- This is the operator's panel on top of a robot's control post. Datum: the post's top face, on its axis; x runs across the robot.
- The post's head is 47 mm wide in x, with 8 mm rounds along both edges that leave a flat of 31 mm, and has M8 holes 50.8 mm to each side in y.
- Stop button (22 mm) at x -61. Key switch and reset button (16 mm) at x -67, y -39 and +39.
- A sealed box, 56 x 128 mm, closes their backs from below. It is centred on the stop button and takes four M4 screws at 22 mm in x and 58 mm in y from there.
- A radio hangs on the outside at the -x end, by M5 screws at y -30 and +30, 58 mm below the datum.
- A pendant holster at the +x end needs a face that slopes 45 degrees inward going down, with two M5 threads 32 mm apart.
- A fist may hit the stop button with 150 N.
- Outdoors; 150 a year.

Everything here hangs from one flat deck, so a single folded sheet of 3 mm 5052 does the job. The deck is 150 x 150 mm over its folds. The blow on the stop button acts 45.5 mm outside the flat of the post's head, which bends the deck with 6.8 N m. At 150 mm width and 3 mm thickness that is 30 MPa, without counting the flanges.

Four flanges fold down. Those at the front and rear drop 38 mm, stiffen the deck and stand clear of the box. The one at -x is 90 mm wide and drops 74 mm, which puts metal behind the radio's screws. The one at +x folds under at 45 degrees for the holster and takes clinch nuts, because its back is hard to reach.

All holes are cut with the blank, including three of 5.5 mm in each of the front and rear flanges. Then it is folded and powder coated.

CAD program (build123d, mm):

```python
"""Control head. Origin under its deck, on the post's axis."""

import math
from build123d import *

GRID = 50.8
GRID_HOLE = 10.5  # for an M8 clinch nut; this part has none
SIDES = (-1, 1)
BRACKET, BRACKET_R = 3, 4  # brackets, 5052
CLEAR = {3: 3.4, 4: 4.5, 5: 5.5, 6: 6.6, 8: 9}
CLINCH = {5: (6.4, 8.7, 2), 6: (8.7, 11, 4), 8: (GRID_HOLE, 12.7, 5.5)}  # shank, body, height
HEAD_X, HEAD_D, HEAD_DROP, HEAD_CHEEK, HEAD_SLOPE, HEAD_FLANGE = (-97, 63), 150, 38, 74, 45, 47
STOP_X = -61
STOP_HOLE = 22.5
KEY_AT = (-67, -39)
PANEL_HOLE = 16.2
RESET_AT = (-67, 39)  # behind the stop button
CONTROL_BOX = (56, 128, 66)
RADIO_SCREWS = [(e * 30, -58) for e in SIDES]
HOLSTER_SCREWS = [(17, e * 16) for e in SIDES]
CASE = (100, 130, 50)
CASE_SCREWS, CONTROL_SCREWS = ([(s * (w / 2 - 6), e * (l / 2 - 6)) for s in SIDES for e in SIDES] for w, l, _ in (CASE, CONTROL_BOX))


def corners(points):
    """The corners (x, y) or (x, y, radius) of a closed outline, each as the start, middle and end of its round."""
    out = []
    for before, here, after in zip(points[-1:] + points[:-1], points, points[1:] + points[:1]):
        p, r = Vector(*here[:2]), here[2] if len(here) > 2 else 0
        a, b = ((Vector(*q[:2]) - p).normalized() for q in (before, after))
        half = math.radians(a.get_angle(b)) / 2
        out.append((p + a * (r / math.tan(half)), p + (a + b).normalized() * (r / math.sin(half) - r), p + b * (r / math.tan(half))) if r else (p, p, p))
    return out


def outline(points):
    """A face within straight lines and rounded corners."""
    area = sum(a[0] * b[1] - a[1] * b[0] for a, b in zip(points, points[1:] + points[:1]))
    rounds = corners(points if area > 0 else points[::-1])
    edges = []
    for (a, middle, b), (c, _, _) in zip(rounds, rounds[1:] + rounds[:1]):
        if (b - a).length > 1e-6:
            edges.append(Edge.make_three_point_arc(a, middle, b))
        if (c - b).length > 1e-6:
            edges.append(Edge.make_line(b, c))
    return Face(Wire(edges))


def bent(points, t, r):
    """The section of a folded sheet, t thick to the left of the points, with the inside radius r."""
    p = [Vector(*q) for q in points]
    ways = [(b - a).normalized() for a, b in zip(p, p[1:])]
    right, left = [], []
    for q, a, b in zip(p, ways[:1] + ways, ways + ways[-1:]):
        across = Vector(-a.Y - b.Y, a.X + b.X) * (t / (1 + a.dot(b)))
        turn = a.cross(b).Z
        radii = (0, 0) if abs(turn) < 1e-6 else (r + t, r) if turn > 0 else (r, r + t)
        right.append((q.X, q.Y, radii[0]))
        left.append((q.X + across.X, q.Y + across.Y, radii[1]))
    return outline(right + left[::-1])


def discs(points, d):
    return [Face(Wire.make_circle(d / 2, Plane((*p, 0)))) for p in points]


def on(plane, faces):
    return [plane * f for f in faces]


def holster_seat():
    """The control head's leaning flange: the origin at its toe, x up its slope, z out of it."""
    up = Vector(math.cos(math.radians(HEAD_SLOPE)), 0, math.sin(math.radians(HEAD_SLOPE)))
    return Plane(Vector(HEAD_X[1], 0, BRACKET) - up * HEAD_FLANGE, up, (up.Z, 0, -up.X))


left, right, y, t, bend = *HEAD_X, HEAD_D / 2, BRACKET, BRACKET + BRACKET_R
toe = holster_seat().origin
with BuildPart() as head:
    extrude(Plane.XZ * bent([(toe.X, toe.Z), (right, t), (left, t), (left, t - HEAD_CHEEK)], t, BRACKET_R), 45, both=True)
    with BuildPart():
        extrude(Plane.YZ * bent([(y, t - HEAD_DROP), (y, t), (-y, t), (-y, t - HEAD_DROP)], t, BRACKET_R), -left, both=True)
        face = [(left + bend + 1, t), (left + bend + 1, -10), (left + 20, t - HEAD_DROP, 3), (right - 40, t - HEAD_DROP, 3), (right - 18, -10), (right - 18, t)]
        extrude(Plane.XZ * outline(face), y, both=True, mode=Mode.INTERSECT)
    extrude(on(Plane.XZ, discs([(x, -19) for x in (-66, -24, 18)], CLEAR[5])), y, both=True, mode=Mode.SUBTRACT)
    extrude(discs([(0, e * GRID) for e in SIDES], CLEAR[8]) + discs([(STOP_X, 0)], STOP_HOLE) + discs([KEY_AT, RESET_AT], PANEL_HOLE), t, mode=Mode.SUBTRACT)
    extrude(discs([(STOP_X + u, v) for u, v in CONTROL_SCREWS], CLEAR[4]), t, mode=Mode.SUBTRACT)
    extrude(on(Plane.YZ.offset(left), discs(RADIO_SCREWS, CLEAR[5])), t, mode=Mode.SUBTRACT)
    extrude(on(holster_seat(), discs(HOLSTER_SCREWS, CLINCH[5][0])), -t, mode=Mode.SUBTRACT)

result = head.part
```
